This target lies on a concrete floor and tells a transfer car to slow down. An inductive sensor of 18 mm diameter, rated for 8 mm on mild steel, passes over it with its face 19 mm above the floor. The sensor must see it without a break from 500 mm before the docked position to 89 mm past it. Similar targets on both sides come within 70 mm of the sensor's line, and the car's frame passes 40 mm above the floor. Fitters must be able to shift it 5 mm along the track on site. We need 24 a year.

The sensor's full range holds for mild steel, so the flag is a plain S235 plate cut by laser. At 15 mm thick it lies flat on the floor and leaves a 4 mm gap, half the rated range, with no bracket to bend.

Coverage asks for 589 mm; I make it 600. The plate is 80 mm wide but set off to one side: it reaches 20 mm beyond the sensor's line one way and 60 mm the other, 10 mm short of the next target. The wide side takes two floor anchors, 40 mm from the line, so no bolt head lies under the sensor.

The anchors sit in slots 27 × 11 mm along the track. They give 8 mm of shift each way, which covers the 5 mm asked.

CAD program (CadQuery, mm):

```python
"""Slow flag."""

import cadquery as cq

ANCHOR_D = 11
FLAG_W = 80
FLAG_H = 15
SLOW_FLAG_LENGTH = 600
FLAG_SLOT = 27
FLAG_SLOT_IN = 25
SIDES = (-1, 1)  # the flag's two ends

length = SLOW_FLAG_LENGTH

result = (
    cq.Workplane("XY")
    .center(-FLAG_W / 4, 0)
    .rect(FLAG_W, length)
    .extrude(FLAG_H)
    .edges("|Z")
    .fillet(5)
    .faces(">Z")
    .workplane(origin=(0, 0, FLAG_H))
    .pushPoints([(-FLAG_W / 2, way * (length / 2 - FLAG_SLOT_IN)) for way in SIDES])
    .slot2D(FLAG_SLOT, ANCHOR_D, 90)
    .cutThruAll()
)
```
